In a Cat6A jack this spring carries 1.5 A from a plug's blade to a circuit board and must press on the blade with up to about 1 N for 750 matings, 1,500,000 pieces a year. Measured from the middle of the jack's face, the blade touches it about 7.5 mm back and 2 mm up, and its front end rests in a 0.52 mm slot on a sill that falls from 5.15 mm up at 1.2 mm back to 3.75 mm up at 2.7 mm back. Its rear end enters a 0.7 mm hole in a board 15 to 16.6 mm back, 1.6 mm below the middle and one 1.02 mm pitch to the right of the slot, through a holder that starts 13.7 mm back; to cancel crosstalk it must cross above a partner strip whose top is 1.3 mm up at 10.4 mm back.

The spring must be soft within about 11 mm of depth, so its path is folded: an upright leg 12.6 mm back, a slope down to a crown at 8.9 mm, then a 15 degree ramp up to the tip. Phosphor bronze strip of 0.4 mm, gold plated, gives spring and conductivity. A progressive die blanks and bends it.

The side step of 1.02 mm lies in the slope behind the crown. Falling at 25 degrees, that slope clears the partner strip by about 0.7 mm.

The strip is 0.45 mm wide at the blade, to run in the slot: 0.18 mm², or 8.3 A/mm² at 1.5 A. The leg widens to 0.65 mm, which leaves 0.37 mm to a neighbouring leg at the same pitch, and the root to 0.8 mm, where bending is greatest. The root is too wide to enter the board's hole.

All bends have an inside radius of 0.8 mm, two thicknesses. The front end is pointed so that it finds its slot.

The model, in CadQuery:

```python
"""Over contact."""

from math import copysign, cos, radians, sin, tan
import cadquery as cq

LEAD_IN = 0.25
FACE_H = 16
TOP = FACE_H / 2
PIN_PITCH = 1.02
CONTACT_T, CONTACT_W, CONTACT_R, POINT_W = 0.4, 0.45, 0.8, 0.1
LEG_W, ROOT_W = 0.65, 0.8
LEG_Y, CROWN_Y, CROWN_Z, JOG_L, POINT_L = 12.6, 8.9, 1.5, 1.6, 0.4
RAMP_ANGLE, RAMP_L, TIP_ANGLE, TIP_L = 15, 5.2, 30, 2.9


class Contact:  # behind the crown it steps aside by jog and climbs at rise; preload in degrees
    def __init__(self, pins, jog, rise, tail_z, preload):
        self.pins, self.jog, self.rise, self.tail_z, self.preload = pins, jog, rise, tail_z, preload


CONTACTS = {"Over contact": Contact((1, 4, 7), PIN_PITCH, 25, -1.6, 1),
            "Straight contact": Contact((3, 6), 0, 5, -2.5, 1.5),
            "Under contact": Contact((2, 5, 8), -PIN_PITCH, -RAMP_ANGLE, -3.4, 2)}
CARRIER_Y = 13.7
CARRIER_T = 1.3
BOARD_T = 1.6
BOARD_Y = CARRIER_Y + CARRIER_T
BOARD_BACK_Y = BOARD_Y + BOARD_T
TAIL_PROUD = 0.5


def direction(angle):
    """The unit vector at an angle in degrees."""
    return cq.Vector(cos(radians(angle)), sin(radians(angle)))


def strip_section(start, heading, path, thickness, radius):
    """The side view of a bent strip, and its straights. From its start, each step of the path is a straight and a bend to the left."""
    straights, left, right = [], [], []

    def mark(point, heading):
        across = direction(heading + 90) * (thickness / 2)
        left.append((point + across).toTuple()[:2])
        right.append((point - across).toTuple()[:2])

    at = cq.Vector(*start)
    for length, angle in path:
        way = direction(heading)
        straights.append((at, way))
        mark(at, heading)
        at = at + way * length
        mark(at, heading)
        if angle:
            bend = copysign(radius + thickness / 2, angle)
            centre = at + direction(heading + 90) * bend
            middle = heading + angle / 2
            mark(centre - direction(middle + 90) * bend, middle)
            heading += angle
            at = centre - direction(heading + 90) * bend

    # out along the left side, back along the right
    section = cq.Workplane("YZ").moveTo(*left[0]).lineTo(*left[1])
    for middle, end, corner in zip(left[2::3], left[3::3], left[4::3]):
        section = section.threePointArc(middle, end).lineTo(*corner)
    right.reverse()
    section = section.lineTo(*right[0]).lineTo(*right[1])
    for middle, end, corner in zip(right[2::3], right[3::3], right[4::3]):
        section = section.threePointArc(middle, end).lineTo(*corner)
    return section.close(), straights


def contact_path(kind):
    """Tail, upright leg, crossing, ramp and tip: each straight, and the bend that follows it."""
    run, rise = LEG_Y - CROWN_Y, radians(kind.rise)
    spans = [BOARD_BACK_Y + TAIL_PROUD - LEG_Y, CROWN_Z + run * tan(rise) - kind.tail_z, run / cos(rise), RAMP_L, TIP_L]
    bends = [-90, 90 + kind.rise, -kind.rise - RAMP_ANGLE, -TIP_ANGLE, 0]
    cuts = [0] + [(CONTACT_R + CONTACT_T / 2) * tan(radians(abs(bend) / 2)) for bend in bends]
    return [(span - before - after, bend) for span, bend, before, after in zip(spans, bends, cuts, cuts[1:])]


def contact_outline(kind):
    """Where the strip changes its lane or width: which straight, how far along it, the lane and the width."""
    path = contact_path(kind)
    tail, root, tip = BOARD_T + TAIL_PROUD, path[0][0], path[-1][0]
    return [(0, 0, kind.jog, CONTACT_W), (0, tail, kind.jog, CONTACT_W), (0, tail + LEAD_IN, kind.jog, ROOT_W),
            (0, root, kind.jog, ROOT_W), (0, root + CONTACT_R, kind.jog, LEG_W),
            (2, 0, kind.jog, LEG_W), (2, JOG_L, 0, CONTACT_W), (4, tip - POINT_L, 0, CONTACT_W), (4, tip + LEAD_IN, 0, POINT_W)]


kind = CONTACTS["Over contact"]

section, straights = strip_section((BOARD_BACK_Y + TAIL_PROUD, kind.tail_z), 180, contact_path(kind), CONTACT_T, CONTACT_R)
places = [((straights[n][0] + straights[n][1] * way).x, x, width) for n, way, x, width in contact_outline(kind)]
outline = (
    cq.Workplane("XY")
    .polyline([(x + width / 2, y) for y, x, width in reversed(places)] + [(x - width / 2, y) for y, x, width in places])
    .close()
    .extrude(TOP, both=True)
)
strip = section.extrude(2 * PIN_PITCH, both=True).intersect(outline)

result = strip
```
